At the bow of an underwater robot hangs an upright acoustic speed log, a plastic cylinder 100 mm across that weighs 1.3 kg. This piece steadies it near its lower end and meets obstacles before it does. From the log's axis, a 12 mm plate stands with its front face 69 mm astern, and has two 5.5 mm holes, 14 mm to each side of the middle. Another sensor hangs 34 mm astern and 75 mm to the near side; stay 22 mm from its axis. Bumps reach 300 N sideways at the log. The log must come out without removing the plate. Six are made a year, for use in water and fuel.

A plastic case shouldn't be held by point screws, so I clamp it all round. The collar is milled from 6061-T6 plate, 18 mm thick, and anodised. Its bore is 100.1 mm with chamfered mouths, and a 2 mm slit lets one M5 screw close it.

The ring is 114 mm across, so about 7 mm of metal stands in front of the log. The slit and its lug point to the far side, away from the other sensor, whose axis stays 25 mm from the ring.

A foot 48 mm wide runs back to the plate, with two M5 threads 15 mm deep. The sideways bump turns the foot about the edge of its flat, which the rounded corners leave 22 mm from the middle: 300 x 69 x 36/(36² + 8²) = about 550 N on the harder-loaded screw, which an M5 holds easily. Four M5 screws also hold the log's top to a roof plate; once they are out, loosening the clamp screw lets the log slide down and out while the collar stays put.

The part in CadQuery (millimetres):

```python
"""Log collar."""

import cadquery as cq

SIDES = (-1, 1)
PITCH = {3: 0.5, 4: 0.7, 5: 0.8, 6: 1, 8: 1.25, 10: 1.5, 12: 1.75}
TAP_DRILL = {3: 2.5, 4: 3.3, 5: 4.2, 6: 5, 8: 6.8, 10: 8.5, 12: 10.2}
CLEAR = {3: 3.4, 4: 4.5, 5: 5.5, 6: 6.6, 8: 9}
SLIT = 2  # of every pinch clamp
LEAD_IN = 0.5
CAN_JAW = 14
BOW_FRONT = 566
LOG_X = 635
LOG_D = 100
COLLAR_D = 114
COLLAR_T = 18
COLLAR_BOLT = 14
COLLAR_PINCH = 62


def span(xs, ys, thick):
    """A plate between two x and two y, centred on z = 0."""
    return (
        cq.Workplane("XY")
        .center(sum(xs) / 2, sum(ys) / 2)
        .rect(abs(xs[1] - xs[0]), abs(ys[1] - ys[0]))
        .extrude(thick / 2, both=True)
    )


def tap(face, points, m, depth):
    """Blind threads with their deeper core holes, along the normal of face."""
    thread = face.pushPoints(points).circle(m / 2).extrude(depth)
    core = face.pushPoints(points).circle(TAP_DRILL[m] / 2).extrude(depth + 2.5 * PITCH[m])
    return thread.union(core)


foot = BOW_FRONT - LOG_X
bore = LOG_D + 0.1

collar = (
    cq.Workplane("XY")
    .circle(COLLAR_D / 2)
    .extrude(COLLAR_T / 2, both=True)
    .union(span((foot, 0), (-COLLAR_BOLT - 10, COLLAR_BOLT + 10), COLLAR_T))
    .union(span((-CAN_JAW, CAN_JAW), (0, COLLAR_PINCH + 7), COLLAR_T))
)

# Rounds the outline's hollow corners for the cutter, and its outer ones for the hand.
collar = (
    collar.edges("|Z")
    .edges(cq.selectors.BoxSelector((-60, -30, -1), (20, 60, 1)))
    .fillet(5.5)
)
collar = collar.edges("|Z and (<X or >Y)").fillet(2)

# The clamp's bore with its lead-ins, and the slit that runs out of it.
collar = collar.cut(cq.Workplane("XY").circle(bore / 2).extrude(COLLAR_T / 2, both=True))
collar = (
    collar.edges("%CIRCLE")
    .filter(lambda e: abs(2 * e.radius() - bore) < 1e-3)
    .chamfer(LEAD_IN)
)
collar = collar.cut(span((-SLIT / 2, SLIT / 2), (0, bore / 2 + 25), COLLAR_T))

# The clamp's screw hole across the slit: clear in the jaw under the head, tapped in the other.
jaw = cq.Workplane("YZ", origin=(CAN_JAW, COLLAR_PINCH + 1, 0))
collar = collar.cut(jaw.circle(CLEAR[5] / 2).extrude(-CAN_JAW))
collar = collar.cut(jaw.circle(5 / 2).extrude(-2 * CAN_JAW))

collar = collar.cut(
    tap(cq.Workplane("YZ", origin=(foot, 0, 0)), [(s * COLLAR_BOLT, 0) for s in SIDES], 5, 15)
)

result = collar
```
